A lifting column carries a round plate with a 500 kg rack on it. This part joins the two, and lets grease into the column from outside.

- Column: bore 82 mm, outside 99.9, with eight M4 threads on a 91 mm circle, the first at 22.5 degrees.
- Plate: its underside is 12 mm above the column. It has a centring recess 40 mm across and 3.5 deep, and four countersunk M8 screws on a 50 mm square.
- Lowered, the part sits in a 110 mm hole.
- Worst load: 4,905 N acting 114 mm off the axis.
- Three 6 mm grease tubes hang down into the column: on the axis, 33 mm out at 0 degrees, and 36.5 mm out at 180.
- Each has its own flush nipple, with a head 8 mm across and 2 thick, pressed into a 6 mm hole and reached from the side with the column raised.

The joint must centre both neighbours and hold a load line that falls outside the column. I turn a disc from C45, 106 mm across, so it passes the 110 mm hole with 2 mm a side. A 3 mm spigot below fits the column's bore, and a 40 mm one above fits the plate.

The load tries to tip the plate over the disc's edge: 4,905 x (114 - 52.5) = 302 N m. It pulls hardest when it lies in line with a corner of the screws' square, out beyond it: the farthest M8 screw then takes about 2.0 kN. Their threads run through disc and spigot, 15 mm in all. The M4 heads are sunk 5 mm, below the plate.

The nipples are in the rim at 0, 180 and 270 degrees, midway between M4 screws. From each a 5 mm duct runs inward at mid-thickness, with 3.5 mm of steel above and below, and meets a 3 mm hole over its tube. The tubes sit in 6.1 mm seats, 5 mm deep, for bonding. Chrome plating keeps rust off.

The model, in CadQuery:

```python
"""Column cap."""

import math
import cadquery as cq

PLATE_T = 12
PLATE_TOP = 360
PLATE_SCREWS = [(x, y) for x in (-25, 25) for y in (-25, 25)]
COLUMN_Z1 = 336
COLUMN_BORE = 82
CAP_D, CAP_PILOT, CAP_SPIGOT, CAP_PCD, CAP_SCREWS = 106, 3, (40, 3), 91, 8
CAP_T = PLATE_TOP - PLATE_T - COLUMN_Z1
CAP_FEEDS = {"nut": (270, 0), "thrust bearing": (0, 33), "keys": (180, 36.5)}  # the nipple's angle, and its lance's distance from the axis
FUNNEL_WELL = (8.5, 2.5)
FUNNEL_SEAT = 9
DUCT_D = 5
DUCT_OVER = 2
LANCE_D = 6
LANCE_BORE = 3
LANCE_PLAY = 0.1
LANCE_TOP = 2
CLEAR = {3: 3.4, 4: 4.5, 5: 5.5, 6: 6.6, 8: 9}
WIDE_FIT = 0.1
LEAD_IN = 0.5
DOWEL_TIGHT = 5.98


def drilled(body, place, d, depth):
    """Blind hole that ends in the drill's point."""
    drill = (
        cq.Workplane("XZ")
        .polyline([(0, 0), (d / 2, 0), (d / 2, -depth), (0, -depth - 0.3 * d)])
        .close()
        .revolve(360, (0, 0, 0), (0, 1, 0))
    )
    return body.cut(cq.Workplane(obj=drill.val().moved(cq.Location(place))))


pilot = (
    cq.Workplane("XY")
    .circle((COLUMN_BORE - WIDE_FIT) / 2)
    .extrude(-CAP_PILOT)
    .faces("<Z")
    .edges()
    .chamfer(LEAD_IN)
)
spigot = (
    cq.Workplane("XY", origin=(0, 0, CAP_T))
    .circle((CAP_SPIGOT[0] - 0.05) / 2)
    .extrude(CAP_SPIGOT[1])
    .faces(">Z")
    .edges()
    .chamfer(LEAD_IN)
)
cap = (
    cq.Workplane("XY")
    .circle(CAP_D / 2)
    .extrude(CAP_T)
    .edges("%CIRCLE")
    .chamfer(LEAD_IN)
    .union(pilot)
    .union(spigot)
)

cap = (
    cap.copyWorkplane(cq.Workplane("XY", origin=(0, 0, CAP_T)))
    .pushPoints(PLATE_SCREWS)
    .hole(8)
    .polarArray(CAP_PCD / 2, 22.5, 360, CAP_SCREWS)
    .cboreHole(CLEAR[4], 8, 5)
)

for angle, r in CAP_FEEDS.values():
    a = math.radians(angle)
    out = cq.Vector(math.cos(a), math.sin(a), 0)

    # the nipple's place on the rim, and its duct
    port = cq.Plane(out * (CAP_D / 2) + cq.Vector(0, 0, CAP_T / 2), (0, 0, 1), out)
    length = CAP_D / 2 - r + DUCT_OVER
    for d, depth in (FUNNEL_WELL, (DOWEL_TIGHT, FUNNEL_SEAT), (DUCT_D, length)):
        cap = drilled(cap, port, d, depth)

    # the lance's seat and bore, from below
    seat = cq.Plane(out * r - cq.Vector(0, 0, CAP_PILOT), (1, 0, 0), (0, 0, -1))
    cap = drilled(cap, seat, LANCE_D + LANCE_PLAY, CAP_PILOT + LANCE_TOP)
    cap = drilled(cap, seat, LANCE_BORE, CAP_PILOT + CAP_T / 2)

result = cap
```
